Behind the sliding collar of a marking machine we hang the air filter regulator, and beside it we hold the conduit that comes over the head. One bracket should do both.

Datum: middle of the collar's rear face, y to the rear, z up. The collar offers M5 threads at x -38 and -56, z 8. The regulator's axis is vertical at x -52, y 32. Its M30 neck points up, 12 mm long, with a 6 mm nut; its 40 mm square body hangs below, with the top at z -18. The conduit runs vertically at x -124, y 29.5. Its clip has a foot 15 mm from that axis, toward the regulator, with an M4 screw at z 5.

Reckon with a 50 N tug on the air hose, besides the regulator's 3 N. The bracket rides up and down with the head. 300 a year.

The neighbours ask for three faces at right angles: one on the collar, one level under the regulator's nut, one upright beside the conduit. Bent sheet gives all three in one piece, so I use 3 mm DC01, laser cut, bent twice and zinc plated.

The shelf is 44 mm wide and 55 long, with a 30.5 mm hole for the neck. A downward tug of 50 N and the regulator's 3 N, at 32 mm, give 1,700 N·mm at the bend. On 44 x 3 mm, a section modulus of 66 mm³, that is 26 MPa.

A strip runs left from the back wall and turns rearward at x -109, where the clip's foot sits. This wing is 24 mm high and has one 4.5 mm hole.

The M5 holes lie above the shelf, behind the regulator's knob. The bracket therefore goes on first, and the regulator comes up from below. Free corners are rounded, 10 mm on the shelf and 4 mm on the wing.

The model, in CadQuery:

```python
"""Regulator bracket."""

import cadquery as cq

CLEAR = {2.5: 2.9, 3: 3.4, 4: 4.5, 5: 5.5, 6: 6.6, 8: 9, 10: 11}

COLUMN_D = 65
COLLAR_GAP = 1.5
COLLAR_END_T = 12
COLLAR_IN_Y = COLUMN_D + COLLAR_GAP
BRACKET_SCREWS = [(-38, 8), (-56, 8)]
REG_T, REG_X, REG_Y, REG_SHELF_Z, REG_SHELF_W, REG_SHELF_L, REG_TOP, REG_WING_Z = 3, -52, 32, -18, 44, 55, 17, -7
REG_NECK = 30
CLIP_Z, CLIP_STAND, CLIP_EDGE = 5, 15, 12
CONDUIT_X = -124
CONDUIT_Y = 108

REG_WING_X, REG_CLIP_Y = CONDUIT_X + CLIP_STAND, CONDUIT_Y - COLLAR_IN_Y - COLLAR_END_T

x0 = REG_X - REG_SHELF_W / 2
wing_end = REG_CLIP_Y + CLIP_EDGE

shelf = (
    cq.Workplane("YZ", origin=(x0, 0, 0))
    .polyline([
        (0, REG_TOP),
        (0, REG_SHELF_Z),
        (REG_SHELF_L, REG_SHELF_Z),
        (REG_SHELF_L, REG_SHELF_Z + REG_T),
        (REG_T, REG_SHELF_Z + REG_T),
        (REG_T, REG_TOP),
    ])
    .close()
    .extrude(REG_SHELF_W)
    .edges("<Y and <Z").fillet(2 * REG_T)
    .edges(cq.selectors.NearestToPointSelector((REG_X, REG_T, REG_SHELF_Z + REG_T))).fillet(REG_T)
    .edges("|Z and >Y").fillet(10)
)

wing = (
    cq.Workplane("XY", origin=(0, 0, REG_WING_Z))
    .polyline([
        (REG_WING_X, wing_end),
        (REG_WING_X, 0),
        (x0, 0),
        (x0, REG_T),
        (REG_WING_X + REG_T, REG_T),
        (REG_WING_X + REG_T, wing_end),
    ])
    .close()
    .extrude(REG_TOP - REG_WING_Z)
    .edges("<X and <Y").fillet(2 * REG_T)
    .edges(cq.selectors.NearestToPointSelector((REG_WING_X + REG_T, REG_T, (REG_WING_Z + REG_TOP) / 2))).fillet(REG_T)
    .edges("|X and >Y").fillet(4)
)

reg_screw_holes = (
    cq.Workplane("XZ", origin=(0, REG_T, 0))
    .pushPoints(BRACKET_SCREWS)
    .circle(CLEAR[5] / 2)
    .extrude(REG_T)
)
clip_hole = (
    cq.Workplane("YZ", origin=(REG_WING_X, REG_CLIP_Y, CLIP_Z))
    .circle(CLEAR[4] / 2)
    .extrude(REG_T)
)
neck_hole = (
    cq.Workplane("XY", origin=(REG_X, REG_Y, REG_SHELF_Z))
    .circle((REG_NECK + 0.5) / 2)
    .extrude(REG_T)
)

result = shelf.union(wing).cut(reg_screw_holes).cut(clip_hole).cut(neck_hole)
```
